Two autopilots need a common base that keeps the propeller's shaking, about 63 Hz, away from their sensors.

The base stands on four rubber buffers, 8 mm across and 8 mm high with M3 threads. From the middle of the base they are at x = ±58 and y = ±26 mm. The deck below is 3 mm plywood, with a window of 90 × 60 mm under the base.

Each autopilot is 39 × 55 mm and 16 mm high, weighs 45 g and is held by foam tape. Leave at least 10 mm between the two for air and fingers. Both must lie in the same plane and not move against each other.

There is room for 160 × 80 mm in plan. Manoeuvres reach 4 g. The compartment is closed but can be damp. One per aircraft, five a year.

At 4 g the two autopilots weigh 0.09 × 9.81 × 4 = 3.5 N, so strength decides nothing. The base has to be stiff enough that only the rubber moves, and flat enough for both units to agree.

3 mm birch plywood does that if its face grain runs along the plate; across the grain it bends about ten times as easily. It damps well by itself, and the laser cuts outline and holes together. Varnish keeps it from warping in damp air and gives the foam tape a clean surface.

The buffers set the size. I keep the edge 7 mm outside every hole's centre, which makes the plate 130 × 66 mm with 7 mm corners about the same centres. The holes are 3.4 mm for M3 screws. The autopilots stand 16 mm apart, and 8 mm remains between each case and the nearest screw heads. I cut no windows: the plate weighs under 20 g, and on soft mounts some mass helps.

The rubber buffers are too stiff, though. Even in rubber of 40 Shore each has about 11 N/mm up and down and 3 N/mm sideways. With 110 g on the four, the base swings at up to 100 Hz up and down and at about 50 Hz sideways, so the shaking at 63 Hz is not kept away, and some of it is magnified. I therefore ask the buffers' designer to replace them with gel buffers of at most 0.5 N/mm each in every direction, on the same centres and with M3 threads. The base then swings at about 21 Hz, and about a sixth of the shaking gets through. It rocks faster, at up to 38 Hz, because the buffers stand far outside the autopilots' weight; a little over half of any rocking gets through, where buffers of 1 N/mm would magnify it. At 4 g the base moves about 2 mm, and there is room for that. The plate is drawn to suit them: its four 3.4 mm holes lie on those centres and take their M3 screws.

CAD program (CadQuery, mm):

```python
"""Autopilot plate."""

import cadquery as cq

THIN_PLY = 3
M3_FREE = 3.4
PILOT_PLATE = (130, 66)
DAMPERS = (116, 52)

result = (
    cq.Workplane("XY")
    .box(*PILOT_PLATE, THIN_PLY, centered=(True, True, False))
    .edges("|Z")
    .fillet(7)
    .faces(">Z")
    .workplane(origin=(0, 0, THIN_PLY))
    .rarray(*DAMPERS, 2, 2)
    .hole(M3_FREE)
)
```
